Each wheel of the robot is held on both sides. You have the outer side: a support from the corner post, over the tyre, down to the wheel's axis.

Measure x outboard from the post's face and z up from the wheel's axis.
- **Post:** two M4 threads at z = 84, 17.5 mm each side of the middle; a 4 mm dowel at z = 87.5 stands out 8 mm.
- **Wheel:** tyre 60 mm in radius, outer side at x = 37. The hub ends at x = 39.
- **Axle pin:** 8 mm, turning, ends at x = 47. It runs in a 608 bearing (8 × 22 × 7) and slides in it, so there is no side thrust.

Loads at the bearing: 68 N up on a kerb, and about 120 N up or 76 N down when the robot skids round. The pin's height may be 0.5 mm out either way. Stay within x = 73. Wet grit is normal. 40 a year.

Arm and leg are one piece, because a joint at the corner would work loose. I print it in PETG on its outer face, so the layers run down the leg, and then bore the bearing's seat to 21.92 mm for a press fit.

The leg's inner face is at x = 40, 3 mm outside the tyre, and the leg is 12 mm thick. The seat is a blind pocket, which keeps grit off the bearing's outer side. It is relieved behind the inner ring, and 3.8 mm of wall remains. The bearing's other side stays open to the grit from the wheel, and a plain 608 has no seals, so I fit one with rubber seals (608-2RS, the same size).

The arm is 54 mm wide and 17 to 21.5 mm high, hollow below, and clears the tyre by 14 mm. At the start of the hollow, 120 N × 32 mm on about 2,400 mm³ is roughly 1.6 MPa, low enough even across the layers.

Two long M4 screws hold it. Their holes and the dowel's are upright slots with 0.5 mm play each way, so the bearing settles on the pin before tightening. A tapered window lightens the leg.

The model, in CadQuery:

```python
"""Bracket. Here x counts from the robot's middle and z from the ground: the post's face is at x = 157, the wheel's axis at z = 60."""

import cadquery as cq

axle_z = 60
post_x1 = 157
bolt_y = 17.5  # screws each side of a post's middle
arm_w, arm_z0, arm_shoulder, arm_crown = 54, 134, 151, 155.5
leg_x0, leg_x1, nose_r = 197, 209, 19
slot_top, slot_w, slot_foot, slot_r = 137, 24, 80.5, 5.5
arm_bolt_z, arm_pin_z, arm_bolt_x = 144, 147.5, 200
dowel_d = 4
dowel_l = 16
arm_set = 0.5  # slots let a bracket find its height on the stub axle before its screws are tightened
bearing_d = 22
bearing_w = 7
bearing_seat_d = bearing_d - 0.08
clearance_d = {2.2: 2.6, 2.9: 3.4, 3: 3.4, 4: 4.5, 5: 5.5}
SIDES = (1, -1)

ARM_HOLES = [(s * bolt_y, arm_bolt_z) for s in SIDES]
ARM_PIN = (0, arm_pin_z)


def upright(x):
    """A workplane across x, on which points are given as (y, z)."""
    return cq.Workplane("YZ", origin=(x, 0, 0))


def block(x0, x1, y0, y1, z0, z1):
    return cq.Workplane("XY", origin=(x0, y0, z0)).box(x1 - x0, y1 - y0, z1 - z0, centered=False)


def lead_in(x, y, z, d, size=0.4):
    """A cone that narrows to d along x."""
    return cq.Workplane(obj=cq.Solid.makeCone(d / 2 + size, d / 2, size, cq.Vector(x, y, z), cq.Vector(1, 0, 0)))


half = arm_w / 2
reach = leg_x1 - post_x1

arm = (
    upright(post_x1)
    .moveTo(half, arm_z0)
    .lineTo(half, arm_shoulder - 1.5)
    .lineTo(half - 1.5, arm_shoulder)
    .threePointArc((0, arm_crown), (1.5 - half, arm_shoulder))
    .lineTo(-half, arm_shoulder - 1.5)
    .lineTo(-half, arm_z0)
    .close()
    .extrude(reach)
)
leg = (
    upright(leg_x0)
    .moveTo(-nose_r, axle_z)
    .threePointArc((0, axle_z - nose_r), (nose_r, axle_z))
    .lineTo(half, arm_z0)
    .lineTo(-half, arm_z0)
    .close()
    .extrude(leg_x1 - leg_x0)
)
bracket = (
    arm.union(leg)
    .edges("|Y")
    .edges(cq.selectors.NearestToPointSelector((leg_x0, 0, arm_z0)))
    .fillet(1.5)
    .faces(">X")
    .edges()
    .chamfer(0.6)
)

slot_depth = leg_x1 - leg_x0 + 2
slot = (
    upright(leg_x1)
    .polyline([
        (-slot_r, slot_foot), (slot_r, slot_foot), (slot_w / 2, slot_top - 7), (slot_w / 2 - 5, slot_top),
        (5 - slot_w / 2, slot_top), (-slot_w / 2, slot_top - 7),
    ])
    .close()
    .extrude(-slot_depth)
    .edges("|X and (not <Z)")
    .fillet(3)
    .union(upright(leg_x1).center(0, slot_foot).circle(slot_r).extrude(-slot_depth))
)
bracket = bracket.cut(slot)
bracket = bracket.cut(block(post_x1 + dowel_l / 2 + 3, leg_x0 - 5, -11, 11, arm_z0, arm_bolt_z - 1))  # the arm is hollow below

bolt_d = clearance_d[4]
pin_d = dowel_d + 0.3
bracket = (
    bracket
    .cut(upright(leg_x1).pushPoints(ARM_HOLES).slot2D(2 * arm_set + bolt_d, bolt_d, 90).extrude(-reach))
    .cut(upright(leg_x1).pushPoints(ARM_HOLES).circle(8 / 2).extrude(arm_bolt_x - leg_x1))
    .cut(upright(leg_x1).pushPoints([ARM_PIN]).circle((dowel_d - 0.5) / 2).extrude(-reach))
    # the step keeps the dowel in
    .cut(upright(post_x1).pushPoints([ARM_PIN]).slot2D(2 * arm_set + pin_d, pin_d, 90).extrude(dowel_l / 2 + 1))
    .cut(lead_in(post_x1, 0, arm_pin_z, pin_d, 0.9))
)

# seat of a 608-2RS bearing, relieved behind its inner ring
bracket = (
    bracket
    .cut(upright(leg_x0).center(0, axle_z).circle(bearing_seat_d / 2).extrude(bearing_w))
    .cut(upright(leg_x0).center(0, axle_z).circle(17 / 2).extrude(bearing_w + 1.2))
    .cut(lead_in(leg_x0, 0, axle_z, bearing_seat_d, 0.6))
)

result = bracket
```
